This frame carries the whole drive inside an arm prosthesis's forearm, and slides in from the elbow. Datum: wrist axis on the forearm's centreline, x toward the fingers, z out of the palm.

- Five servos, body 40.4 by 20, ear holes 49.5 by 10: three at x −56, y 0 and ±20.5, ears at z −3.5; two at x −111, y ±14.5, ears at z 5.5. They reach 26.7 mm below the ears.
- Battery 62 by 47 by 17 below the rear pair, from z −24.5 down; keep servo heat off it.
- Circuit boards on both sides, beside the rear pair.
- Cord guide screwed on at x −27.5, y ±10.25, z −9.
- Second cord guide, for the rear servos: it sits on a post 8 mm wide at x −87, y 0, whose top is at z 22, with one screw from above.
- A cage of radius 12.3 round each rear servo's pulley, at x −121.1, y ±14.5, from z 17.7 up.
- Shell: front wall's rear face at x −19.4, 2.4 mm thick, can take slots below z −13; M3 inserts at y ±47, z 13, facing the elbow at x −134.3. Inner radius 44 mm at x −27, 55 at −134.

At worst the cords pull the whole drive 560 N forward, and press the front guide 350 N down. 40 a year.

The cords try to drag the frame out through the wrist, so its front end decides the design. Two buttresses, each with an 8 by 7.5 mm end face, butt on the shell's front wall: 560/120 = 4.7 MPa. Those faces lie above the cross wall that the buttresses grow from, so the push also bends their roots, 8 by 10.5 mm: 280 N at 9 mm gives 17 MPa, and 20 with the thrust. This is the weakest spot of the front end; ABS takes about 30 along its layers, so it holds. Two tongues under the front guide, 12.5 wide and 9.5 deep, rest in slots of that wall. Each takes at most 175 N at 7.3 mm from its root, 6.8 MPa.

I print it solid in ABS on its keel, so the tongues bend along the layers and not across them.

The servos' ears lie on cross walls, 8 mm thick at the front and rear. Rails of 2.4 mm carry the pull past the front row. A closed 2.5 mm roof separates the battery from the rear servos, and 2 mm side panels have standoffs for the boards. Each servo has an open slot, so its lead slides down as it goes in. Lugs 9 mm thick take the two rear screws, which draw the buttresses up to the wall.

CAD program (build123d, mm):

```python
"""Servo bed. Three walls for the servos' ears, a bay for the battery, whose closed roof keeps their heat from it, and a panel on each side for the boards."""

from typing import NamedTuple
from build123d import *

GAP = 0.3  # between printed faces that move
LEAD_IN = 0.5
M3_CLEAR = 3.4
SMALL_PILOT, LARGE_PILOT = 1.8, 2.3  # for tapping screws 2.2 and 2.9
BULKHEAD_X = -17
BULKHEAD_T = 2.4
SERVO_L = 40.4
SERVO_HOLES = (49.5, 10)
SERVO_DOWN = 26.7
SERVO_AXIS = 10.1
SERVO_LEAD_Z, SERVO_BOOT = 4 - SERVO_DOWN, (3, 6, 4)  # the lead and its strain relief
LEAD_SLOT = (8.5, 4.4)  # boot and lead slide down this, straight, as their servo goes in
KEEPER_R = 12.3
KEEPER_Z = 12.2
FRONT_ROW, FRONT_Z, FRONT_PITCH = -56, -3.5, 20.5
REAR_ROW, REAR_Z, REAR_PITCH = -111, 5.5, 29


class Servo(NamedTuple):
    row: float
    y: float
    z: float
    facing: int  # 1: shaft toward the wrist
    hand: int  # side on which the closing cord leaves
    lane: int  # its cords' place at the wrist
    guide: tuple  # closing and opening cord in the front guide: y


SERVOS = {
    "Thumb": Servo(FRONT_ROW, FRONT_PITCH, FRONT_Z, -1, 1, 2, (11.5, 15)),
    "Index": Servo(REAR_ROW, REAR_PITCH / 2, REAR_Z, -1, 1, 1, (8.5, 4.5)),
    "Middle": Servo(FRONT_ROW, 0, FRONT_Z, 1, 1, 0, (4, -4)),
    "Ring": Servo(REAR_ROW, -REAR_PITCH / 2, REAR_Z, -1, -1, -1, (-8.5, -4.5)),
    "Little": Servo(FRONT_ROW, -FRONT_PITCH, FRONT_Z, -1, -1, -2, (-11.5, -15)),
}
POCKET, POST = SERVO_L / 2 + 0.3, 8  # half a row's pocket; the walls that the ears lie on
BED_FRONT, BED_REAR = FRONT_ROW + POCKET + POST, REAR_ROW - POCKET - POST
BED_STEP = (FRONT_ROW + REAR_ROW) / 2
BED_FOOT, BED_FLOOR, BED_HALF, BED_KEEL = -34, 3, 33.2, 22
BED_RAIL = 2.4  # side walls that carry the cords' pull past the front servos
BED_TONGUE, BED_TONGUE_T, TONGUE_ROOT = (4.5, 17), 9.5, 2  # two, from the middle; they bear the cords' downward pull, 240 N in a full grip and 350 at the servos' limit
BAY_TOP, BAY_HALF, PANEL_T, PANEL_TOP = -24.5, 25.6, 2, 18
BED_SCREW, BED_SEAT_X = (47, 13), -134.3  # y and z of the two screws into the shell; the face that they draw the lugs on
BED_LUG_T, BED_LUG_ROOT = 9, 21  # the lugs hold the bed's rear, and draw its buttresses up to the shell's front wall
BUTTRESS_W, BUTTRESS_FOOT, BUTTRESS_TOP = 8, -14, 4  # one on each front corner; they bear the cords' forward pull on that wall
CROSS_WAY = (-82.5, -17.5)  # cable way across the bed: x, z
GUIDE_SCREW = (10.25, -9)
BAR_X = BED_STEP - 3.5
BAR_Z = (20, 30)
BAR_POST = 8
STANDOFF = 3
BOARD_Y = BAY_HALF + PANEL_T + STANDOFF
BOARD_AT = (-108.5, -10)
BOARD_HOLES = [(x, y) for x in (-20.5, 20.5) for y in (-15.5, 1.5)]
REGULATOR_AT = (-108, 7)
REGULATOR_HOLES = [(-19, 0), (19, 0)]
AMPLIFIER_AT = (-108, -17.5)
AMPLIFIER_HOLES = [(-4, -9.5), (-4, 9.5)]
BATTERY = (62, 47, 17)
BELOW, ABOVE = (Align.CENTER, Align.CENTER, Align.MAX), (Align.CENTER, Align.CENTER, Align.MIN)
ALONG_X = Rot(0, 90, 0)


def outline(points):
    """A sketch inside these corners, whichever way round they run."""
    area = sum(a[0] * b[1] - a[1] * b[0] for a, b in zip(points, [*points[1:], points[0]]))
    with BuildSketch() as sketch:
        Polygon(*(points if area > 0 else points[::-1]), align=None)
    return sketch.sketch


def block(x, y, z):
    """A box between two values on each axis."""
    return Solid.make_box(*(abs(b - a) for a, b in (x, y, z)), Plane((min(x), min(y), min(z))))


def bore(diameter, depth, lead=0.0, over=0.5):
    """A hole from z = 0 downward, with a chamfer at its mouth, which is clear this far above."""
    r = diameter / 2
    mouth = [(0, over), (r + lead, over), (r + lead, 0), (r, -lead)] if lead else [(0, 0), (r, 0)]
    return Solid.revolve(Face(Wire.make_polygon([(x, 0, z) for x, z in [*mouth, (r, -depth), (0, -depth)]])), 360, Axis.Z)


def servo_frame(name):
    """Origin under the ears on the output's axis, x toward the lead."""
    servo = SERVOS[name]
    return Pos(servo.row + servo.facing * (SERVO_L / 2 - SERVO_AXIS), servo.y, servo.z) * Rot(0, 0, 90 - 90 * servo.facing)


def ear_holes(name):
    """The last two are in the ear nearer the shaft."""
    servo = SERVOS[name]
    return [(servo.row + servo.facing * x * SERVO_HOLES[0] / 2, servo.y + y * SERVO_HOLES[1] / 2, servo.z) for x in (-1, 1) for y in (-1, 1)]


def side_frame(side, place):
    """A board's place on that side of the bed: z outward, y out of the palm."""
    return Location(Plane((place[0], side * BOARD_Y, place[1]), x_dir=(-side, 0, 0), z_dir=(0, side, 0)))


BOARD_FRAME, REGULATOR_FRAME, AMPLIFIER_FRAME = side_frame(-1, BOARD_AT), side_frame(1, REGULATOR_AT), side_frame(1, AMPLIFIER_AT)
BOARD_SEATS = [frame * Pos(*hole) for frame, holes in ((BOARD_FRAME, BOARD_HOLES), (REGULATOR_FRAME, REGULATOR_HOLES), (AMPLIFIER_FRAME, AMPLIFIER_HOLES)) for hole in holes]
GUIDE_SEATS = [Pos(BED_FRONT, side * GUIDE_SCREW[0], GUIDE_SCREW[1]) * ALONG_X for side in (-1, 1)]
POST_TOP, GUIDE_LEDGE = BAR_Z[0] + 2, GUIDE_SCREW[1] - 5

side_y, floor = BAY_HALF + PANEL_T, BED_FOOT + BED_FLOOR
wall = outline([(side * y, z) for side in (1, -1) for y, z in [(BED_KEEL, BED_FOOT), (BED_HALF, BED_FOOT + BED_HALF - BED_KEEL), (BED_HALF, FRONT_Z)][::side]])
(y, z), nose, under = BED_SCREW, BULKHEAD_X - 0.1, GUIDE_LEDGE - BED_TONGUE_T
front_wall = BULKHEAD_X - BULKHEAD_T
buttress = outline([(BED_FRONT, BUTTRESS_FOOT), (front_wall, FRONT_Z), (front_wall, BUTTRESS_TOP), (BED_FRONT, BUTTRESS_TOP)])
with BuildPart() as bed:
    for y_start in (BED_TONGUE[1], -BED_TONGUE[0]):  # the front guide stands on the tongues, and the middle servo's lead is laid in between them
        with BuildSketch(Plane.XZ.offset(-y_start)):
            add(outline([(BED_FRONT - 1, GUIDE_LEDGE), (nose, GUIDE_LEDGE), (nose, under), (BED_FRONT + TONGUE_ROOT, under), (BED_FRONT + TONGUE_ROOT, under - TONGUE_ROOT), (BED_FRONT - 1, under - TONGUE_ROOT)]))
            with Locations((BED_FRONT + TONGUE_ROOT, under - TONGUE_ROOT)):
                Circle(TONGUE_ROOT, mode=Mode.SUBTRACT)
        extrude(amount=BED_TONGUE[1] - BED_TONGUE[0])
    chamfer(bed.faces().group_by(Axis.X)[-1].edges(), LEAD_IN)
    add(block((BED_STEP, BED_FRONT), (-BED_KEEL, BED_KEEL), (BED_FOOT, floor)))
    extrude(Plane.YZ.offset(BED_FRONT) * wall, amount=-POST)
    extrude(Plane.YZ.offset(FRONT_ROW - POCKET) * wall, amount=BED_STEP - 0.5 - FRONT_ROW + POCKET)
    add(block((BED_STEP, BED_REAR), (-side_y, side_y), (BAY_TOP, REAR_Z)))
    add(block((REAR_ROW - POCKET, REAR_ROW + POCKET), (-BAY_HALF, BAY_HALF), (BAY_TOP + 2.5, REAR_Z)), mode=Mode.SUBTRACT)
    add(block((BED_STEP, BED_STEP - 7), (-BAR_POST / 2, BAR_POST / 2), (REAR_Z, POST_TOP)))
    for side in (-1, 1):
        add(block((BED_STEP, BED_FRONT), (side * (BED_HALF - BED_RAIL), side * BED_HALF), (BED_FOOT + BED_HALF - BED_KEEL, FRONT_Z)))
        extrude(Plane.XZ.offset(side * (BED_HALF - BUTTRESS_W / 2)) * buttress, amount=BUTTRESS_W / 2, both=True)
        add(block((BED_STEP, BED_REAR), (side * BAY_HALF, side * side_y), (BED_FOOT, PANEL_TOP)))
        add(block((BED_STEP, BED_REAR), (side * (BATTERY[1] / 2 + 0.5), side * BAY_HALF), (BED_FOOT, BAY_TOP)))  # keeps the screws' tips from the battery
        lug = [(BED_LUG_ROOT, z - 30), (y + 4, z - 1), (y + 4, z + 1.5), (y + 1, PANEL_TOP), (BAY_HALF, PANEL_TOP), (BAY_HALF, REAR_Z), (BED_LUG_ROOT, REAR_Z)]
        extrude(Plane.YZ.offset(BED_SEAT_X) * outline([(side * out, up) for out, up in lug]), amount=-BED_LUG_T)
        with Locations(Pos(BED_SEAT_X, side * y, z) * ALONG_X):
            Cylinder(M3_CLEAR / 2, BED_LUG_T, align=BELOW, mode=Mode.SUBTRACT)
        add(block((FRONT_ROW - POCKET, BED_STEP + 1), (side * 16, side * 40), (FRONT_Z + SERVO_LEAD_Z - 3, FRONT_Z + SERVO_LEAD_Z + 2.2)), mode=Mode.SUBTRACT)  # outer leads
    with Locations(*[servo_frame(name) * Pos(0, 0, KEEPER_Z - GAP) for name, servo in SERVOS.items() if servo.row == REAR_ROW]):
        Cylinder(KEEPER_R + GAP, PANEL_TOP, align=ABOVE, mode=Mode.SUBTRACT)
    with BuildSketch(Plane.XZ):  # vents in the panels
        with Locations((REAR_ROW, 0)):
            RegularPolygon(11, 4)
    extrude(amount=side_y, both=True, mode=Mode.SUBTRACT)
    with BuildSketch(Plane.XY.offset(BED_FOOT)):  # and under the front servos
        with Locations((FRONT_ROW, 0)):
            RectangleRounded(26, 16, 7)
    extrude(amount=-BED_FOOT, mode=Mode.SUBTRACT)
    with Locations(*BOARD_SEATS):
        Cylinder(2.6, STANDOFF + 0.5, align=BELOW)
        add(bore(SMALL_PILOT, STANDOFF + PANEL_T + 0.5), mode=Mode.SUBTRACT)
    with BuildSketch(Plane.XZ):
        with Locations(CROSS_WAY):
            RectangleRounded(6, 9, 1.5)
    extrude(amount=BED_HALF + 1, both=True, mode=Mode.SUBTRACT)
    for name, servo in SERVOS.items():
        inner = servo.row == FRONT_ROW and servo.facing < 0  # its slot ends at the middle of the wall
        for long, wide in ((SERVO_BOOT[0] + GAP, SERVO_BOOT[1] + 0.4), (LEAD_SLOT[0] - 1.5 * inner, LEAD_SLOT[1])):
            add(servo_frame(name) * block((SERVO_AXIS, SERVO_AXIS + long), (-wide / 2, wide / 2), (SERVO_LEAD_Z - SERVO_BOOT[2] / 2 - GAP, 0)), mode=Mode.SUBTRACT)
    add(block((CROSS_WAY[0] - 1, REAR_ROW + POCKET), (-BED_KEEL, BED_KEEL), (BAY_TOP + 2.5, FRONT_Z - 2)), mode=Mode.SUBTRACT)  # the middle wall is cored
    with Locations(*[hole for name in SERVOS for hole in ear_holes(name)]):
        add(bore(LARGE_PILOT, 8, 0.3), mode=Mode.SUBTRACT)
    with Locations(*GUIDE_SEATS):
        add(bore(LARGE_PILOT, POST, 0.3), mode=Mode.SUBTRACT)
    with Locations((BAR_X, 0, POST_TOP)):
        add(bore(LARGE_PILOT, 9.5, 0.3), mode=Mode.SUBTRACT)

result = bed.part
```
